We need the plate that roofs the battery tunnel of a tracked carrier, 100 a year. Take x forward and y left from the carrier's datum on its centreline. The side walls' inner faces are at y ±177. A cross wall ends at x -262, and the battery pack comes to rest against your front edge at x 545, pushed in by hand at about 165 kg.

On top stand a cross wall at x 72 to 80, a battery switch, with four M6 screws on a 56 mm square at (400, 72), and a rectangular vent tube, 180 x 80 outside and 168 x 68 inside, long side crosswise, at (-205, -75). Battery gas needs 50 cm² through there. An M20 spring catch passes down at (276, -145), in a boss of its own. Rain and mud reach the top. Nothing may hang below the underside.

The plate has to tie two walls together, stop the pack and carry small fittings. I make it from flat 6 mm S355, laser-cut to 807 x 354 mm, so it drops between the walls and is welded along three edges. No bends are needed.

The thickness comes from the switch: 6 mm gives an M6 screw six full turns, so I tap the plate and nothing projects into the pack's way. The gas opening copies the vent tube's bore, 168 x 68 with 6 mm corners. That is about 114 cm², over twice the need, and leaves no ledge inside the tube. The catch gets a plain 22 mm clearance hole, since its boss has the thread. The front edge stays straight, so the pack meets it across the full width.

The part in build123d (millimetres):

```python
"""Roof."""

from build123d import *

CLEAR = {3: 3.4, 4: 4.5, 5: 5.5, 6: 6.6, 8: 9, 10: 11, 12: 13.5, 20: 22}  # ISO 273 clearance holes
POCKET = (180, 80)
POCKET_WALL = 6
POCKET_R = 12
POCKET_BORE = [size - 2 * POCKET_WALL for size in POCKET]
TUNNEL_Y = 177
WALL_T = 8
FLOOR_T = 6
NOSE_X = 545
PEDESTAL_X = (-270, 80)
ISOLATOR_AT = (400, 72)
ISOLATOR_SCREWS = 56
CATCH_AT = (276, -145)
STACK_AT = (-205, -75)
PLUNGER_THREAD = (20, 33, 1.5)


def outline(*corners):
    """A closed outline through (u, v) corners; a third number rounds that corner."""
    way = 1 if sum(a[0] * b[1] - a[1] * b[0] for a, b in zip(corners, corners[1:] + corners[:1])) > 0 else -1
    with BuildSketch() as sketch:
        Polygon(*[c[:2] for c in corners[::way]], align=None)
        for u, v, *radius in corners:
            if radius:
                fillet(sketch.vertices().sort_by_distance((u, v, 0))[0], radius[0])
    return sketch.sketch


def grid(centre, span):
    """The corners of a pattern of screws; a span of 1 gives a single row."""
    return [(centre[0] + u, centre[1] + v) for u in ((0,) if span[0] == 1 else (-span[0] / 2, span[0] / 2))
            for v in ((0,) if span[1] == 1 else (-span[1] / 2, span[1] / 2))]


def drill(points, d, plane=Plane.XY, depth=None):
    """Holes through the piece being built, square to plane; with depth, only that far to either side of it."""
    with BuildSketch(plane) as holes:
        with Locations(*points):
            Circle(d / 2)
    extrude(holes.sketch, amount=depth or 2000, both=True, mode=Mode.SUBTRACT)


back = PEDESTAL_X[0] + WALL_T
with BuildPart() as roof:
    with BuildSketch():
        add(outline((back, -TUNNEL_Y), (NOSE_X, -TUNNEL_Y), (NOSE_X, TUNNEL_Y), (back, TUNNEL_Y)))
        with Locations(STACK_AT):
            RectangleRounded(*POCKET_BORE, POCKET_R - POCKET_WALL, rotation=90, mode=Mode.SUBTRACT)
    extrude(amount=FLOOR_T)
    drill(grid(ISOLATOR_AT, (ISOLATOR_SCREWS, ISOLATOR_SCREWS)), 6)
    drill([CATCH_AT], CLEAR[PLUNGER_THREAD[0]])

result = roof.part
```
